Behind the second shelf of a delivery robot, the short post that carries it needs a dark cap over its top. Measured from the floor under the robot's middle, with y rearward, the aluminium post is 40 mm wide, lies between y 219.5 and 239.5 and ends 707 mm up, and the head of an M5 bolt stands out behind it to y 244.5 at height 697; the liner in front of it takes screws at x ±58, height 668, bears at y 221 and has its edge at y 224. The white rear shell ends on a curve that, seen from the side, runs from y 224, height 560, toward y 262, height 668, and leaves the shell's back at about y 254, height 658. Where the curve starts, the shell reaches about 117 mm to each side; its surface, carried forward to y 0, would reach 200 mm at height 568 and 182 mm at 670. Dishes are lifted over the cap from a shelf at 706 mm, so it should rise no more than 40 mm above that, and two 2.4 GHz aerials work close below it. We build 2,000 a year.

Aerials close by rule out metal, and the cap must run on from a curved white shell, so I mould it in ABS with 3 mm walls. Its outside carries on the shell's surface, with 0.4 mm of seam, then rounds over the post and ends 725 mm up, 19 mm above the shelf.

Two bosses, 6.6 mm across, run back from the liner's face at y 221. Thread-forming screws come through the liner from the shelf side, so the rear shows none. The cap opens towards the liner, and bosses and walls draw along y in a simple mould.

Where the surface meets the liner and the shell at a flat angle, the wall would thin out to a feather edge that does not fill and chips. The lower edge and both sides are cut back there to blunt lands.

CAD program (FreeCAD, mm):

```python
"""Post cap."""

import math
import FreeCAD as App
import Part
from FreeCAD import Vector


def both(points):
    """The points and their mirror images across x = 0."""
    return [(side * p[0], *p[1:]) for p in points for side in (1, -1)]


WALL = 3
SEAM = 0.4
DRAFT = 1
SHUT_OFF = 3  # degrees, of a gap's sides where the mould's halves slide shut on each other
BOSS_D, PILOT_D = 6.6, 2.3  # for thread-forming screws ST2.9
WELL_FLOOR = 2.5
FAR = 600
CAP_ROWS = [(540, 204, 0, 257, 2.45), (568, 200, 0, 256, 2.45), (650, 186, 0, 254, 2.45), (680, 174, 0, 253, 2.45), (700, 140, 0, 251, 2.45), (712, 108, 0, 247, 2.45), (721, 80, 0, 238, 2.45), (725, 60, 0, 228, 2.45)]
REAR_SEAM_Y = 224
REAR_FACE_Y = 216
CAP_EDGE = [(REAR_SEAM_Y, 560), (229, 595), (241, 629), (255, 660), (262, 668)]
CAP_LOWER_LAND = [(0, 655.5), (25, 654), (48, 647.5), (68, 634.5), (85, 618.5), (100, 599), (111, 577)]  # x and z; the cap's edges end in lands
CAP_SIDE_LAND = [(115, 570), (111.3, 600), (104.5, 650), (100.3, 670), (97.5, 682)]
CAP_SCREWS = [(58, 668)]
X, Y, Z = Vector(1, 0, 0), Vector(0, 1, 0), Vector(0, 0, 1)


def blend(rows, at):
    """The row whose first number is at, on curves through the rows that never overshoot them."""
    rates = [[(v - u) / (b[0] - a[0]) for u, v in zip(a, b)] for a, b in zip(rows, rows[1:])]
    slopes = [rates[0], *([2 * p * q / (p + q) if p * q > 0 else 0 for p, q in zip(a, b)] for a, b in zip(rates, rates[1:])), rates[-1]]
    k = max([0] + [i for i in range(len(rates)) if rows[i][0] <= at])
    h = rows[k + 1][0] - rows[k][0]
    t = (at - rows[k][0]) / h
    return [(1 + 2 * t) * (1 - t) ** 2 * a + t * (1 - t) ** 2 * h * p + t * t * (3 - 2 * t) * b + t * t * (t - 1) * h * q
            for a, b, p, q in zip(rows[k], rows[k + 1], slopes[k], slopes[k + 1])]


def even(rows, count):
    """So many rows at even steps along the curve through the given ones."""
    run = [0]
    for a, b in zip(rows, rows[1:]):
        run.append(run[-1] + math.dist(a[:4], b[:4]))
    table = [(s, *row) for s, row in zip(run, rows)]
    return [blend(table, run[-1] * k / (count - 1))[1:] for k in range(count)]


def spline(points):
    """A smooth edge through the points."""
    curve = Part.BSplineCurve()
    curve.interpolate(points)
    return curve.toShape()


def clamped_spline(points, start, end):
    """A smooth edge through the points at parameters 0, 1, 2..., with exactly these derivatives at its ends."""
    last = len(points) - 1
    ways, ratios = [start], [0]
    for k in range(1, last):
        ratios.append(1 / (4 - ratios[-1]))
        ways.append(((points[k + 1] - points[k - 1]) * 3 - ways[-1]) * ratios[-1])
    ways.append(end)
    for k in range(last - 1, 0, -1):
        ways[k] = ways[k] - ways[k + 1] * ratios[k]
    inner = [points[k] * 2 - points[k + 1] + (ways[k] * 2 + ways[k + 1]) * (1 / 3) for k in range(1, last)]
    poles = [points[0], points[0] + start * (1 / 3), *inner, points[-1] - end * (1 / 3), points[-1]]
    curve = Part.BSplineCurve()
    curve.buildFromPolesMultsKnots(poles, [4] + [1] * (last - 1) + [4], [float(k) for k in range(last + 1)], False, 3)
    return curve.toShape()


def arch(w, h, n, lean, base):
    """Half a squarish oval from (w, 0) over (0, h) to (-w, 0), seen from base; its sides lean in by lean degrees."""
    spans, slope, points = 24, math.tan(math.radians(lean)), []
    for k in range(spans + 1):
        c, s = math.cos(k * math.pi / spans), abs(math.sin(k * math.pi / spans))
        r = (abs(c) ** n + s ** n) ** (-1 / n)
        points.append(base + Vector((w - slope * h * r * s) * r * c, h * r * s, 0))
    start, end = [Vector(-slope * h, way * h, 0) * (math.pi / spans) for way in (1, -1)]
    return clamped_spline(points, start, end)


def bow(w, h, n, base):
    """An arch with draft, closed by its chord."""
    return Part.Wire([arch(w, h, n, DRAFT, base), Part.makeLine(base - X * w, base + X * w)])


def hull(rows, wall=0, count=14, ends=(-1, 1)):
    """Half a body through level sections; with wall, the room inside it. ends shift the room's bottom and top."""
    rows = even(rows, count)
    sections = []
    for k, (z, w, mid, tip, n) in enumerate(rows):
        low, high = rows[max(k - 1, 0)], rows[min(k + 1, len(rows) - 1)]
        if wall:
            w -= wall * math.hypot(1, min(abs(high[1] - low[1]) / (high[0] - low[0]), 4))
            tip -= wall * math.hypot(1, min(abs(high[3] - low[3]) / (high[0] - low[0]), 4))
            mid -= 1
            z += ends[0] * (k == 0) + ends[1] * (k == len(rows) - 1)
        sections.append(bow(w, tip - mid, n, Vector(0, mid, z)))
    return Part.makeLoft(sections, True, False, False, 8)


def peg(at, way, d, length, draft=0):
    """A round rod from a point along a way, which widens by the draft."""
    more = length * math.tan(math.radians(draft))
    return Part.makeCone(d / 2, d / 2 + more, length, at, way) if draft else Part.makeCylinder(d / 2, length, at, way)


def boss(at, way, length=60):
    """A cored screw boss from its face to the wall that it stands on."""
    return peg(at, way, BOSS_D, length, DRAFT / 2).cut(peg(at - way, way, PILOT_D, length + 2, -DRAFT / 2))


def liner_seat(x, z):
    """Where the head of a screw bears in a liner."""
    return Vector(x, REAR_FACE_Y + WELL_FLOOR, z)


def boss_faces(screws):
    """Where the bosses meet the liner."""
    return [liner_seat(x, z) + Y * WELL_FLOOR for x, z in both(screws)]


def with_bosses(outline, screws):
    """A shell's outline, and the room of the bosses that stand out of it."""
    return outline.fuse([peg(face - Y, Y, BOSS_D + 2, 23) for face in boss_faces(screws)])


def cap_outline():
    """The cap's side outline, drawn right across the robot."""
    edge = [(y - SEAM / 2, z + SEAM) for y, z in CAP_EDGE[1:]]
    run = [(REAR_SEAM_Y + SEAM, CAP_EDGE[0][1] + 18), (edge[0][0] - 2, CAP_EDGE[0][1] + 26), *edge]
    corners = [run[-1], (FAR, edge[-1][1]), (FAR, 800), (REAR_SEAM_Y + SEAM, 800), run[0]]
    lower = spline([Vector(-FAR, y, z) for y, z in run])
    rest = Part.makePolygon([Vector(-FAR, y, z) for y, z in corners])
    return Part.Face(Part.Wire([lower, *rest.Edges])).extrude(X * (2 * FAR))


def cap_body(wall=0):
    rows = CAP_ROWS[:-2] + [(z - wall * (k + 1) / 2, w, *rest) for k, (z, w, *rest) in enumerate(CAP_ROWS[-2:])]
    return hull(rows, wall, 18, (-1, 0))


def cap_lands():
    """What comes off the cap's lower edge and its sides, where its wall would run out to nothing."""
    lean, lands = math.tan(math.radians(SHUT_OFF)), []
    lower = [(-x, z) for x, z in CAP_LOWER_LAND[:0:-1]] + CAP_LOWER_LAND
    for curve, away, way in ((lower, Z * -1, Y + Z * lean), (CAP_SIDE_LAND, X, Y - X * lean)):
        points = [Vector(x, REAR_SEAM_Y, z) for x, z in curve]
        if way.z:
            points = [point - Z * (lean * (blend([row[::-1] for row in CAP_EDGE], point.z)[1] - REAR_SEAM_Y)) for point in points]
        rest = Part.makePolygon([points[-1], points[-1] + away * 20, points[0] + away * 20, points[0]])
        rim = Part.Wire([spline(points), *rest.Edges])
        lands.append(Part.Face(rim).extrude(way * 40))
    return [*lands, lands[1].mirror(Vector(0, 0, 0), X)]


room = cap_body(WALL).cut([boss(face, Y) for face in boss_faces(CAP_SCREWS)])

cap = cap_body().cut(room)
cap = cap.common(with_bosses(cap_outline(), CAP_SCREWS))
cap = cap.cut(cap_lands()).removeSplitter()

result = cap
Part.show(result)
```
